Please design the ring that ties a picture tube's mounting together behind the screen of a desk terminal. 150,000 a year, indoors.

Sizes in mm from the tube's axis and the screen frame's front plane. The glass is 298 by 228 as far as 62 back, then narrows at 45 degrees. Inside the case there is room to 155 sideways and 120 up.

Four steel feet are welded to the ring. Their fingers, 12 wide, lie on lines 40 degrees from horizontal through (±114, ±79). Each finger's outer face slopes in at 45 degrees and passes 35 out from that point at 68.8 back. Two 12 wide tabs weld under the top at ±112, their upper faces 112.5 above the axis. Two side frames butt against top and bottom at ±75.

A push on the mains plug can put 71 N forward through the right frame and 11 N backward through the left.

The ring has to touch four sloping fingers, two tabs and four frame ends, all by welding. A single 5 mm steel wire, S355, does this without a die. It is bent on a CNC machine, its ends are butted at the top and welded, and it is zinc-plated with the rest of the chassis.

Its shape is a rectangle with cut corners, not rounded ones. Each cut leaves about 18 mm of straight wire for a 12 mm finger, so the weld is a clean crossing. All eight bends have the same 8 mm centreline radius, so one tool makes them.

The wire lies 70.3 mm back, where it just touches the fingers. It measures 301 by 235 mm outside and clears the sloping glass by 2.7 mm at the sides.

If the lower bar took the whole push, simply supported between feet 284 mm apart, it would see 52 N × 67 mm / 12.3 mm³ = 283 MPa. The plug sits slightly below this bar, so the top bar takes little of the push. Mild steel, S235, would be 20% over its yield of 235 MPa. The wire is therefore S355, which yields at 355 MPa and leaves a margin of 355 / 283 = 1.25. It springs back more at the bends and hardens more at the welds than S235, so both are set up on this wire. The welded chassis still needs a push test.

The model, in CadQuery:

```python
"""Hoop."""

from math import cos, radians, sin
import cadquery as cq

TUBE_W = 298
TUBE_H = 228
TUBE_R = 35
SKIRT = 62
CORNER_X, CORNER_Z, CORNER_TURN = TUBE_W / 2 - TUBE_R, TUBE_H / 2 - TUBE_R, 40
WIRE = 5  # S355, as S235 would yield under a push on the mains plug
WIRE_R = 8
HOOP_X, HOOP_Z, HOOP_OUT = 148, 115, 37
FOOT_T = 1.5
FOOT_LEG = 37
PAD_T = 4
PAD_SQUEEZE = 0.7
FOOT_KNEE = TUBE_R + SKIRT + (PAD_T - PAD_SQUEEZE) * 2**0.5 - FOOT_LEG
HOOP_Y = FOOT_KNEE + FOOT_LEG + (FOOT_T + WIRE / 2) * 2**0.5 - HOOP_OUT


def octagon(x, z, out, y):
    """Half a loop round the funnel, from the top down the right side, with its corners cut off at out."""
    c, s = cos(radians(CORNER_TURN)), sin(radians(CORNER_TURN))
    quarter = [(CORNER_X + (out - (z - CORNER_Z) * s) / c, y, z), (x, y, CORNER_Z + (out - (x - CORNER_X) * c) / s)]
    return quarter + [(x, y, -z) for x, y, z in reversed(quarter)]


def hoop_points():
    half = [(0.1, HOOP_Y, HOOP_Z), *octagon(HOOP_X, HOOP_Z, HOOP_OUT, HOOP_Y)]
    return half + [(-x, y, z) for x, y, z in reversed(half)]


points = hoop_points()
d = WIRE
r = WIRE_R

path = cq.Wire.makePolygon([cq.Vector(*p) for p in points]).fillet(r)

result = cq.Workplane("YZ", origin=points[0]).circle(d / 2).sweep(path)
```
